Each servo, 200,000 a year, ships with one loose arm that lets a builder hook push rods to the output shaft, in several directions and at several radii out to at least 15 mm, through 1.5 mm holes. The shaft has a 25-tooth spline, 5.9 mm over tips and 5.4 over roots, standing 3.9 mm above the case, and takes a 3 x 8 mm thread-forming screw with a 5.6 mm head in a hole 8 mm deep. The arm must pass on 0.66 N m without slop and must not rub on the case.

Builders choose the direction, so I give it four arms, each with holes at 7.7, 10.8, 13.9 and 17.0 mm. Plain nylon is tough enough to bend in a knock, and moulding forms the fine socket at no extra cost.

The socket is 0.015 mm a side smaller than the spline, so it goes on tight. It is 3.4 mm deep and bottoms on the shaft's end, which leaves the hub 0.5 mm above the case. The screw clamps a 1.1 mm web and reaches 6.9 mm into the shaft, with its head in a 6.0 mm recess.

At the outer hole, 0.66 N m is 39 N. The arms are 2.3 mm thick and taper from the hub to a round tip. The worst section, through the innermost hole, is 7.2 mm wide and sees about 19 MPa, well inside what damp nylon takes.

The part in build123d (millimetres):

```python
"""Horn."""

import math
from build123d import *

edge_r = 0.3
lead_in = 0.2
spline_teeth = 25
spline_d = 5.9
spline_root_d = 5.4
horn_holes, horn_hole_d = (7.7, 10.8, 13.9, 17.0), 1.5
horn_tip_r, horn_waist, horn_waist_r, horn_t = 1.9, 4.2, 1.5, 2.3
horn_hub_d, horn_hub_h, horn_socket_h, horn_web_t = 8.6, 3.3, 3.4, 1.1
horn_collar_d, horn_collar_h, horn_recess_d, horn_screw_hole_d = 7.3, 0.9, 6.0, 3.2
horn_groove_d, horn_groove_h = 8.9, 0.5
horn_grip = 0.015  # a side: the socket is tight on the spline
UP = (Align.CENTER, Align.CENTER, Align.MIN)
DOWN = (Align.CENTER, Align.CENTER, Align.MAX)


def level(z):
    return Plane.XY.offset(z)


def edges_at(part, z):
    """The edges that lie flat at height z."""
    return part.edges().filter_by(lambda e: abs(e.bounding_box().min.Z - z) + abs(e.bounding_box().max.Z - z) < 1e-3)


def polar(r, angle):
    return (r * math.cos(angle), r * math.sin(angle))


def spline_outline(play=0.0):
    """The 25 serrations of the output shaft, grown by play a side."""
    pitch = 2 * math.pi / spline_teeth
    tip_r, root_r = spline_d / 2 + play, spline_root_d / 2 + play
    tooth = ((root_r, -0.4), (tip_r, -0.12), (tip_r, 0.12), (root_r, 0.4))
    with BuildSketch() as outline:
        Polygon(*[polar(r, (k + part) * pitch) for k in range(spline_teeth) for r, part in tooth], align=None)
    return outline.sketch


plate_z, reach = horn_hub_h + horn_t, horn_holes[-1]
# Each arm's flank runs from the waist to its tangent on the round tip
run = (reach - horn_waist, horn_waist)
lean = math.atan2(run[1], run[0]) - math.asin(horn_tip_r / math.hypot(*run))
tip_x, tip_y = reach + horn_tip_r * math.sin(lean), horn_tip_r * math.cos(lean)
with BuildPart() as horn:
    with BuildSketch(level(horn_hub_h)) as star:
        with BuildLine():
            with BuildLine(mode=Mode.PRIVATE) as arm:
                Line((horn_waist, -horn_waist), (tip_x, -tip_y))
                ThreePointArc((tip_x, -tip_y), (reach + horn_tip_r, 0), (tip_x, tip_y))
                Line((tip_x, tip_y), (horn_waist, horn_waist))
            for k in range(4):
                add(arm.line.rotate(Axis.Z, 90 * k))
        make_face()
        fillet(star.vertices().sort_by_distance((0, 0, 0))[:4], horn_waist_r)
    extrude(amount=horn_t)
    fillet(edges_at(horn, plate_z), edge_r)
    # Hub, and collar round the screw's recess, standing in a shallow groove
    Cone(horn_hub_d / 2 - 0.06, horn_hub_d / 2, horn_hub_h, align=UP)
    with Locations((0, 0, plate_z)):
        Cone(horn_groove_d / 2 - lead_in, horn_groove_d / 2, horn_groove_h, align=DOWN, mode=Mode.SUBTRACT)
        Cylinder(horn_collar_d / 2, horn_groove_h, align=DOWN)
        Cylinder(horn_collar_d / 2, horn_collar_h, align=UP)
    with Locations((0, 0, horn_socket_h + horn_web_t)):
        Cylinder(horn_recess_d / 2, plate_z, align=UP, mode=Mode.SUBTRACT)
    # Socket for the 25-tooth spline
    extrude(spline_outline(-horn_grip), horn_socket_h, dir=(0, 0, 1), mode=Mode.SUBTRACT)
    Cone(spline_d / 2 + lead_in, spline_root_d / 2 - 0.05, 0.5, align=UP, mode=Mode.SUBTRACT)
    Cylinder(horn_screw_hole_d / 2, plate_z, align=UP, mode=Mode.SUBTRACT)
    for r in horn_holes:
        with PolarLocations(r, 4):
            Cylinder(horn_hole_d / 2, plate_z, align=UP, mode=Mode.SUBTRACT)

result = horn.part
```
